Top half of a toy quadcopter's body, as light as it can be; 100,000 a year. Millimetres, from the craft's centre: z up from the joint with the lower half, x out along four arms, 90° apart. The joint's outline: centre radius 34, arms 14.2 wide at x 60, pods of radius 15.4 at x 90. Screws of 1.4 come from below, tips at z 3, through faces at z −2 (x 31, 49.5) and −0.7 (x 66). Motor: diameter 7, x 75.2, top z 16.7, 2.2 W of heat. Rotor post at x 90: diameter 5.24, steadied over z 9.2 to 11.8, a turning sleeve of 4.4 above; its legs, 13.4 to each side, are held down at z 0. Guard, seated at z 10, 11 from the rotor: pegs 2.2 by 3.5 each side; outboard, a 1.4 screw into a boss, top z 5.7. Blades sweep above z 24.

Mass rules, so I mould it in ABS with a 0.7 mm wall. One gate on the dome's crown feeds all four arms alike, about 114 mm along the skin to the pods' ends. That is 163 times the wall, so it takes an easy-flowing grade. The arched sections are centred 0.7 mm below the joint, so the rim already leans inward and draws from the mould.

Each motor stands in a 10 mm tower. Its roof is 17.1 mm high inside, 0.4 mm over the motor, and three windows open it to the air. A cone over the rotor carries a 5.2 mm socket that grips the post. The hole above it is 5.3 mm, 0.45 mm clear of the turning sleeve all round. Small pads reach down to z 0 on the legs.

The screw bosses are 2.8 mm across with 1 mm pilots, and give 5 mm of thread, or 3.7 mm at x 66. The guard's pegs enter 2.3 mm holes. Its screw passes a 1.6 mm hole, in a boss that ends at z 5.7, so tightening it draws the shell down on the drive.

The model, in CadQuery:

```python
"""Upper shell."""

import math
import cadquery as cq

ARM = 90  # centre to rotor shaft
SEAM = 22  # seam above the floor
ARM_ANGLES = (45, 135, 225, 315)  # front right, front left, rear left, rear right
WALL = 0.7  # thin-wall moulding, for the flying mass
DRAFT = 1
DROP = 0.7  # each arch of the skin is centred this far past the seam, which gives the rim its draft
DOME = (34, 19.2, 17.7)  # radius, height, depth
POD = (15.4, 13.2, 10.7)
ARM_ROWS = [  # x, half width, height, depth
    (27, 20.6, 12.1, 11), (30, 16.9, 11.1, 9.7), (34, 13.2, 10.3, 8.6), (39, 10.3, 9.6, 7.9),
    (45, 8.4, 9, 7.5), (52, 7.4, 8.6, 7.4), (60, 7.1, 8.5, 7.5), (67, 7.2, 8.7, 7.7),
    (72, 7.8, 9.2, 8), (76, 9.2, 10, 8.5), (79, 11.2, 10.9, 9), (82, 13.3, 11.8, 9.6)]
TOWER_X, TOWER_D, TOWER_TOP, TOWER_DRAFT = 74.9, 10, 17.8, 2.5
WINDOW_W, WINDOW_LOW = 1.1, 11.5  # three windows in each tower
CROWN_D, CROWN_TOP, CROWN_DRAFT, CROWN_HOLE = 8.8, 14, 36, 5.2  # cone round the turning sleeve
TOWER_BLEND, CROWN_BLEND = 0.8, 2  # at their feet
PEG_CIRCLE, PEG_SEAT, PEG_BOSS, PEG_ANGLES = 11, 10, 4.4, (-90, 0, 90)  # the guard's seats: a peg, a screw, a peg
PEG_D = 2.2
PEG_BOSS_LOW = 5.7
CROWN_SOCKET_LOW = 9.2  # mouth of the socket under the crown, which holds the top of the rotor post
VENTS = [(49.8, 6), (54, 5.7), (58.2, 5.5)]
VENT_W, VENT_L, VENT_SLANT, VENT_LOW = 1.1, 3.4, 35, 3.2
FIELD = [(47.5, 3.6), (61, 3.2), (65.5, 8), (41, 11)]  # sunk field round the vents
FIELD_DEPTH, FIELD_LOW = 0.12, 2
SCREWS_X = (31, 49.5, 66)  # three shell screws in each arm
PILOT = 1
PILOT_TOP = 6.8
CLEAR = 1.6
BOSS_D = 2.8
JOINT_Z = -2
NEST = 0.6
PLAY = 0.2
SPINDLE_TOP = 11.8
RIB = 0.7
SEAT_R = 13.4


def steps(a, b, count):
    return [a + (b - a) * k / (count - 1) for k in range(count)]


def polar(r, angle):
    return r * math.cos(math.radians(angle)), r * math.sin(math.radians(angle))


def lean(height, angle):
    return abs(height) * math.tan(math.radians(angle))


def post(at, d, tip, root, draft=DRAFT):
    """A round boss or hole along z: d across at its tip, wider by the draft toward its root."""
    ends = (d / 2, d / 2 + lean(root - tip, draft))[::1 if root > tip else -1]
    foot = cq.Vector(at[0], at[1], min(tip, root))
    if draft:
        solid = cq.Solid.makeCone(*ends, abs(root - tip), foot)
    else:
        solid = cq.Solid.makeCylinder(d / 2, abs(root - tip), foot)
    return cq.Workplane(obj=solid)


def rib(at, turn, w, l, tip, root, draft=DRAFT):
    """A square rib or pocket along z: w by l at its tip, wider by the draft toward its root."""
    more = 2 * lean(root - tip, draft)
    return (
        cq.Workplane("XY", origin=(0, 0, tip))
        .rect(w, l)
        .workplane(offset=root - tip)
        .rect(w + more, l + more)
        .loft(ruled=True)
        .rotate((0, 0, 0), (0, 0, 1), turn)
        .translate((at[0], at[1], 0))
    )


def arch(x, half, high, side, past):
    """An elliptical section across the arm, above (side 1) or below (-1) the seam."""
    low = math.asin((DROP - past) / high)
    turns = steps(low, math.pi - low, 13)
    points = [cq.Vector(x, half * math.cos(t), side * (high * math.sin(t) - DROP)) for t in turns]
    ways = [cq.Vector(0, -half * math.sin(t), side * high * math.cos(t)) for t in (turns[0], turns[-1])]
    return cq.Wire.assembleEdges([
        cq.Edge.makeSpline(points, tangents=ways, parameters=turns, scale=False),
        cq.Edge.makeLine(points[-1], points[0]),
    ])


def ball_rows(size, x, angles, side, under=0):
    """Sections through the dome or a pod."""
    r, h = size[0] - under, size[1 if side > 0 else 2] - under
    return [(x + polar(r, a)[1], polar(r, a)[0], polar(h, a)[0]) for a in angles]


def skin(side, under=0, past=0):
    """A quarter of the body, from the dome through one arm to its pod, so far under the outer face."""
    rows = [(x, half, high if side > 0 else deep) for x, half, high, deep in ARM_ROWS]
    rows = ball_rows(DOME, 0, (39, 45), side) + rows + ball_rows(POD, ARM, (-12, 0), side)
    flow = cq.Edge.makeSpline([cq.Vector(*r) for r in rows])
    arm = [(p.x, p.y - under * math.hypot(1, t.y / t.x), p.z - under * math.hypot(1, t.z / t.x))
           for p, t in ((flow.positionAt(s), flow.tangentAt(s)) for s in steps(0.1, 0.91, 19))]
    rows = ball_rows(DOME, 0, range(-9, 46, 6), side, under) + arm + ball_rows(POD, ARM, range(-12, 85, 12), side, under)
    wedge = (
        cq.Workplane("XY", origin=(0, 0, -SEAM))
        .polyline([(0, 0), (2 * ARM, -2 * ARM), (2 * ARM, 2 * ARM)])
        .close()
        .extrude(2 * SEAM)
    )
    return cq.Workplane(obj=cq.Solid.makeLoft([arch(*r, side, past) for r in rows])).intersect(wedge)


def four(quarter):
    """One arm's solid, repeated and joined into the X."""
    first, *rest = [quarter.rotate(cq.Vector(0, 0, 0), cq.Vector(0, 0, 1), a) for a in ARM_ANGLES]
    return first.fuse(*rest, glue=True, tol=1e-4).clean()


def peg_places():
    return [(ARM + u, v) for u, v in (polar(PEG_CIRCLE, a) for a in PEG_ANGLES)]


def upper_outside():
    tower_foot = cq.selectors.BoxSelector((TOWER_X - 6, -6, 5), (TOWER_X + 6, 6, 13), boundingbox=True)
    crown_foot = cq.selectors.BoxSelector((ARM - 7.5, -7.5, 9.5), (ARM + 7.5, 7.5, 13), boundingbox=True)
    body = post((TOWER_X, 0), TOWER_D, TOWER_TOP, 5, TOWER_DRAFT).edges(">Z").fillet(0.7)
    body = body.union(skin(1)).edges(tower_foot).fillet(TOWER_BLEND)
    crown = post((ARM, 0), CROWN_D, CROWN_TOP, 9.5, CROWN_DRAFT)
    body = body.union(crown).edges(crown_foot).fillet(CROWN_BLEND)
    for at in peg_places():
        body = body.union(post(at, PEG_BOSS, PEG_SEAT, 4, 2))
    return body


def upper_boss_ends():
    """The screw bosses; the outer one is 1.3 mm shorter, as a part of the drive lies under it."""
    return [(x, JOINT_Z + (NEST + RIB) * (x == SCREWS_X[-1])) for x in SCREWS_X]


def upper_inside():
    shaft = (ARM, 0)
    room = (
        skin(1, WALL, 0.5)
        .union(post((TOWER_X, 0), TOWER_D - 2 * WALL, TOWER_TOP - WALL, 5, TOWER_DRAFT))
        .union(post(shaft, CROWN_D - 1.2 * WALL, CROWN_TOP - WALL, 9, CROWN_DRAFT))
        .cut(post(shaft, CROWN_HOLE + 2 * WALL, CROWN_SOCKET_LOW, CROWN_TOP, 0.5))  # socket for the rotor post
        .union(post(shaft, CROWN_HOLE, SPINDLE_TOP + 0.5, CROWN_SOCKET_LOW, 0))
        .union(post(shaft, CROWN_HOLE, CROWN_SOCKET_LOW + 0.5, CROWN_SOCKET_LOW, 30))
    )
    for angle in (90, 270):  # pads that hold the rotor post's legs down
        u, v = polar(SEAT_R + 1.3, angle)
        room = room.cut(rib((ARM + u, v), angle, 2.6, 1, 0, 8))
    for at in peg_places():
        room = room.cut(post(at, PEG_D + 2 * WALL, PEG_BOSS_LOW, 12))
    for x, end in upper_boss_ends():
        room = room.cut(post((x, 0), BOSS_D, end, 12, 0.5))
    return room


def upper_openings():
    holes = post((ARM, 0), CROWN_HOLE + 0.1, SPINDLE_TOP + 0.4, CROWN_TOP + 1)
    for at, angle in zip(peg_places(), PEG_ANGLES):
        holes.add(post(at, PEG_D + PLAY / 2 if angle else CLEAR, PEG_BOSS_LOW - 0.5, PEG_SEAT + 1, 0.5))
    for angle in (60, 180, 300):
        u, v = polar(TOWER_D / 2 + 0.3, angle)
        holes.add(rib((TOWER_X + u, v), angle, 2.2, WINDOW_W, WINDOW_LOW, TOWER_TOP + 1, 4))
    for x, y in VENTS:
        for s in (1, -1):
            holes.add(rib((x, s * y), s * VENT_SLANT, VENT_W, VENT_L, VENT_LOW, 9))
    panels = (
        cq.Workplane("XY", origin=(0, 0, FIELD_LOW))
        .polyline(FIELD)
        .close()
        .extrude(9)
        .mirror("XZ", union=True)
        .union(post((SCREWS_X[1], 0), 2, 6, 9, 0))  # dimple on the arm's back
        .cut(skin(1, FIELD_DEPTH))
    )
    return holes.add(panels.solids())


arm = upper_outside().cut(upper_inside())
for x, end in upper_boss_ends():
    arm = arm.union(post((x, 0), BOSS_D, end, 0, 0.5))
    arm = arm.cut(post((x, 0), PILOT, PILOT_TOP, end, 0.5))
arm = arm.cut(upper_openings())

result = cq.Workplane(obj=four(arm.val()))
```
